A glass vacuum vessel slides into a bench instrument through its front panel, and needs a seat there that its flange can rest against. Measure from the panel's face and the vessel's axis.
- Panel: aluminium, with an 87 mm hole on the axis.
- Vessel: barrel 82 mm across, with up to 0.8 mm scatter in radius; it is carried elsewhere on felt and must not touch here. Its flange is 100 mm across, with a 2.5 mm fillet where it joins the barrel.
- The flange's back stops 10 mm in front of the panel. This brings its front, 7 mm further out, past the cabinet's edge, which stands 12.7 mm forward, so that a hand can fit the 110 mm door.
- Under vacuum the pump hose pulls the flange back with 13 N.
- The glass may reach about 70 °C.
- Free space: a 140 mm square centred on the axis.
- Make 400 a year.

Glass will be pushed against this seat at every refit, so it is acetal: softer than glass, smooth, and firm at 70 °C. At 400 a year a milled plate needs no mould.

The plate is 10 mm thick, which sets the flange where the brief wants it and its front 10 + 7 - 12.7 = 4.3 mm ahead of the cabinet's edge.

The bore is 85 mm. It leaves 1.5 mm round the barrel, and 0.7 mm round the largest one, so the glass rests on its felt and not on this edge. It is also 2 mm smaller than the panel's hole and so covers the metal edge.

The 1.5 mm chamfer opens the bore to 88 mm at the face. The glass fillet is 87 mm across there; on a sharp 85 mm edge the flange would ride on its fillet instead of its flat back. On the largest barrel the fillet is 87 + 2 x 0.8 = 88.6 mm across and still meets the chamfer's edge, but only 0.3 mm inside the fillet's rim. There it stands 2.5 - √(2.5² - 0.3²) = 0.02 mm off the flat, so the flange sits 0.02 mm further forward, which does no harm.

The four screws sit on an 82.5 mm square, in the corners outside the round flange, with their heads sunk.

CAD program (CadQuery, mm):

```python
"""Bezel."""

import cadquery as cq

CLEAR = {2.5: 2.9, 3: 3.4, 4: 4.5}
BEZEL_W, BEZEL_T, BEZEL_BORE, BEZEL_SCREW_SPAN, BEZEL_SINK = 98, 10, 85, 82.5, 2.5
BEZEL_CHAMFER, BEZEL_SINK_D = 1.5, 6.5

bezel = (
    cq.Workplane("XY")
    .box(BEZEL_W, BEZEL_W, BEZEL_T, centered=(True, True, False))
    .faces(">Z")
    .workplane()
    .hole(BEZEL_BORE)
    .faces(">Z")
    .edges()
    .chamfer(BEZEL_CHAMFER)
    .faces(">Z")
    .workplane(origin=(0, 0, BEZEL_T))
    .rarray(BEZEL_SCREW_SPAN, BEZEL_SCREW_SPAN, 2, 2)
    .cboreHole(CLEAR[3], BEZEL_SINK_D, BEZEL_SINK)
)

result = bezel
```
